- Rear part of the deck housing on a mobile robot, over its electronics; 60 a year. It must come off with the arm in place.
- Datum: x forward from the wheel axle, y left, z up from the floor.
- Tray inside: rear edge x −223, sides y ±202, z 230 to 235. A lidar looks out below z 230.
- Arm foot: 88 mm in diameter at x −39. The arm turns above z 385.
- Two arm cables, 8 mm together, rise at y 66 behind x −44, through a grommet 13.6 mm wide that is bonded in this cover.
- Front cover joins along x −44 on top, then from z 353 down to x 92, z 329, then straight down. It comes off first, forward.
- M4 threads in blocks on both flanks: x −133 and 45, z 241. At x 45 a 3 mm tongue of the front cover lies between wall and block, and the screw passes through it.
- Stop switch pocket, right flank: x −34, its opening 44 mm wide, up to z 277. The pocket ends inside the wall, but its button, 30 mm across at z 255, reaches out to y −207.
- Fan, 50 mm, right flank: x −96, z 326.
- Keep within 325 mm of the axle's middle.

The cover is vacuum formed from ABS and trimmed on a router, which suits a large shell at 60 a year. Over a mould 320 by 414 mm and 134 mm high the sheet grows to about 2.4 times its area, so walls of 3 mm on average take sheet of about 7 mm; 3 mm sheet would leave about 1.2 mm. Its walls lean 2.5° to leave the mould.

The top ends at x −44, so the cover holds only the rear part of the 95 mm hole round the foot. The 14 mm cable slot is open toward the front too. Once the front cover is off, this one therefore lifts and pulls away backward without touching the arm or unplugging its cables. It must rise 44 mm first, so that its lower edge passes over the stop button. The flanks reach forward to x 92 under the slanting seam.

Each flank has 38 slots, 3 mm wide at 6.5 mm pitch. The fan blows through those beside it, and the rest complete the air's path. Toward the front their tops follow the seam. Four screws hold the cover. The front two also pass through the front cover's tongues, so they come out before it does. A notch leaves the mouth of the stop switch's pocket open.

The part in build123d (millimetres):

```python
"""Rear cover."""

import functools
from build123d import *

WAIST_X = -39
WALL = 3
SEAM = 0.8
DECK_PLAN = (-228, 228, 207, 68, 74)
DECK_LOW, DECK_TOP, DECK_NOSE, DECK_DRAFT, DECK_EDGE = 230, 364, 336, 2.5, 12
RAMP_FROM, RAMP_TO = -70, 120  # the deck's shoulder falls toward the nose
CROWN_PLAN, CROWN_TOP, CROWN_SLOPE = (-120, 182, 158, 30, 30), 360, 1
SEAM_LINE = [(-44, 400), (-44, 353), (92, 329), (92, 200)]  # x, z: between the deck's two covers
VENT_X, VENT_PITCH, VENTS, VENT_W, VENT_LOW, VENT_HIGH = -156, 6.5, 38, 3, 309, 349
DECK_SCREWS_X, DECK_SCREW_Z = (-133, 45), 241
STOP_X = -34
STOP_NOTCH = (44, 277)
FOOT_HOLE_D, CABLE_SLOT = 95, (-76, 66, 14)  # slot to the left of the foot: x of its rear end, y, width
X, Y, Z = Vector(1, 0, 0), Vector(0, 1, 0), Vector(0, 0, 1)
CLEAR = {2: 2.4, 2.5: 2.9, 3: 3.4, 4: 4.5, 5: 5.5, 6: 6.6, 8: 9}


def polygon(points, plane=Plane.XY):
    """A face through corners (x, y) or (x, y, radius)."""
    face = Face(Wire.make_polygon([p[:2] for p in points]))
    for p in points:
        if len(p) > 2:
            face = face.fillet_2d(p[2], [face.vertices().sort_by_distance((*p[:2], 0))[0]])
    return (face if face.normal_at().Z > 0 else -face).moved(plane.location)


def outline(plan, z, inset=0):
    """The plan of one of the base's bodies at height z."""
    rear, front, half, rear_r, front_r = plan[0] + inset, *(v - inset for v in plan[1:])
    return polygon([(rear, -half, rear_r), (front, -half, front_r), (front, half, front_r), (rear, half, rear_r)], Plane.XY.offset(z))


def window(width, height, radius, plane):
    return polygon([(x * width / 2, y * height / 2, radius) for x, y in ((-1, -1), (1, -1), (1, 1), (-1, 1))], plane)


@functools.cache
def deck_body(inset=0):
    """The deck, solid; with an inset, the room inside it."""
    top, nose = DECK_TOP - inset, DECK_NOSE - inset
    with BuildPart() as body:
        extrude(outline(DECK_PLAN, DECK_LOW - 10, inset), 160, taper=DECK_DRAFT)
        extrude(polygon([(-300, top), (RAMP_FROM, top, 300), (RAMP_TO, nose, 200), (300, nose), (300, 400), (-300, 400)], Plane.XZ), 300, both=True, mode=Mode.SUBTRACT)
        flanks = [f for f in body.faces() if abs(f.normal_at().Z) < 0.2]
        fillet([e for f in flanks for e in f.edges() if e.bounding_box().min.Z > nose - 1], DECK_EDGE - inset)
        crown = Solid.extrude_taper(outline(CROWN_PLAN, -28 - inset, 0.4 * inset - 28), Z * 28, 45)
        crown = crown.fillet(16 - inset, crown.edges().group_by(Axis.Z)[-1])
        add(crown.moved(Location((0, 0, CROWN_TOP), (0, CROWN_SLOPE, 0))))
    return body.part


def cover_side(front):
    """What belongs to the front or the rear cover, seen from the side."""
    shift, far = (SEAM / 2, 300) if front else (-SEAM / 2, -300)
    line = [(x + shift, z + shift, 4)[: 2 + (0 < k < 3)] for k, (x, z) in enumerate(SEAM_LINE)]
    return polygon([*line, (far, line[-1][1]), (far, line[0][1])], Plane.XZ)


def vents():
    """x and top of each slot; the tops follow the seam."""
    (x0, z0), (x1, z1) = SEAM_LINE[1:3]
    return [(x, round(min(VENT_HIGH, z0 - 8 + (z1 - z0) * (x - x0) / (x1 - x0)), 1)) for x in (VENT_X + k * VENT_PITCH for k in range(VENTS))]


def cable_slot(grow=0, z=0, front=SEAM_LINE[0][0]):
    x, y, half = CABLE_SLOT[0] - grow, CABLE_SLOT[1], CABLE_SLOT[2] / 2 + grow
    return polygon([(x, y - half, 6 + grow), (front, y - half), (front, y + half), (x, y + half, 6 + grow)], Plane.XY.offset(z))


def deck_opening():
    """The hole round the foot, with the slot for the outer cables."""
    with BuildSketch(Plane.XY.offset(DECK_NOSE)) as opening:
        with Locations((WAIST_X, 0)):
            Circle(FOOT_HOLE_D / 2)
        add(cable_slot())
    return opening.sketch


def deck_cover(front):
    with BuildPart() as cover:
        add(deck_body())
        add(deck_body(WALL), mode=Mode.SUBTRACT)
        split(bisect_by=Plane.XY.offset(DECK_LOW))
        extrude(cover_side(front), 250, both=True, mode=Mode.INTERSECT)
        extrude(deck_opening(), 40, mode=Mode.SUBTRACT)
    return cover.part


def stop_notch():
    return window(STOP_NOTCH[0], 2 * (STOP_NOTCH[1] - DECK_LOW), 4, Plane((STOP_X, -180, DECK_LOW), X, -Y))


with BuildPart() as cover:
    add(deck_cover(False))
    with BuildSketch(Plane.XZ):
        for x, top in vents():
            with Locations((x, (top + VENT_LOW) / 2)):
                SlotOverall(top - VENT_LOW, VENT_W, rotation=90)
        with Locations([(x, DECK_SCREW_Z) for x in DECK_SCREWS_X]):
            Circle(CLEAR[4] / 2)
    extrude(amount=250, both=True, mode=Mode.SUBTRACT)
    extrude(stop_notch(), 60, mode=Mode.SUBTRACT)

result = cover.part
```
